An oven door's upper hinge is screwed to the corner of a cabinet made of 1 mm sheet. Please design what those screws hold in, inside the corner.

Datum: the cabinet's upper right edge at its front, on the outer faces. x runs right, y back, z up.

- Cabinet: top and side meet in a bend with an inner radius of 3.
- Hinge: 3 mm thick, seated on top and side from y 17 to 53.
- M5 screws: two down through the top at x -17, y 24 and 46; one through the side at y 35, z -15. They reach 7 mm past the sheet.
- Front frame: its flange lies under the top as far as y 15.

The hinge pin stands at x -12, y -35. It pulls sideways with up to 113 N: (80 N of door x 228 + 80 N on the handle x 431) / 468 mm between hinges. The direction turns with the door. We make 2,000 ovens a year, one hinge corner each.

The 1 mm sheet would give an M5 thread little more than one turn. So the screws need a thicker nut behind it, on two faces at right angles.

One angle serves all three screws. It is S235 plate, 5 mm thick, laser-cut, bent, then drilled and tapped. Five millimetres give six turns of M5, and the screws still come through by 2 mm. It is welded inside the corner, so nobody has to hold a nut there, and is powder-coated with the cabinet.

The legs are 25 mm long. The bend has an inner radius of 5 and an outer one of 10, so it stands clear of the cabinet's own bend and both legs lie flat on the sheet. The holes, 15 and 17 mm from the edge, fall on the flat part of each leg.

It is 36 mm wide, from y 17 to 53, like the hinge's seat. The pin's pull is thus spread over the whole seat, and the front frame's flange stays 2 mm away.

The part in OpenSCAD (millimetres):

```openscad
// Hinge doubler.

$fn = 96;

SHEET = 1;
HINGE_Y0 = 17;
HINGE_Y1 = 53;
HINGE_IN = 26;
HINGE_MID = (HINGE_Y0 + HINGE_Y1) / 2;
HINGE_SCREW_IN = 17;
HINGE_SCREW_DOWN = 15;
HINGE_SCREW_YS = [24, 46];
NUT_PLATE = 5;
eps = 0.01;

function arc(c, r, a0, a1, n = $fn / 4) =
    [for (i = [0 : n]) let (a = a0 + (a1 - a0) * i / n) c + r * [cos(a), sin(a)]];

// Section of an angle bent from sheet of thickness t, with inner radius t.
// Its outer faces lie at -near and its legs end at -end.
module folded(t, near, end) {
    bend = -(near + 2 * t) * [1, 1];
    polygon(concat(
        [[-near, -end]],
        arc(bend, 2 * t, 0, 90),
        [[-end, -near], [-end, -near - t]],
        arc(bend, t, 90, 0),
        [[-near - t, -end]]
    ));
}

// The profile lies in x, z.
module extrude_y(y0, y1) {
    translate([0, y1, 0])
        rotate([90, 0, 0])
            linear_extrude(y1 - y0)
                children();
}

// Two in the top and one in the side, from the cabinet's upper right edge.
module hinge_holes(d) {
    reach = SHEET + NUT_PLATE + eps;
    for (y = HINGE_SCREW_YS)
        translate([-HINGE_SCREW_IN, y, 0])
            cylinder(d = d, h = 2 * reach, center = true);
    translate([0, HINGE_MID, -HINGE_SCREW_DOWN])
        rotate([0, 90, 0])
            cylinder(d = d, h = 2 * reach, center = true);
}

difference() {
    extrude_y(HINGE_Y0, HINGE_Y1)
        folded(NUT_PLATE, SHEET, HINGE_IN);
    hinge_holes(5);
}
```
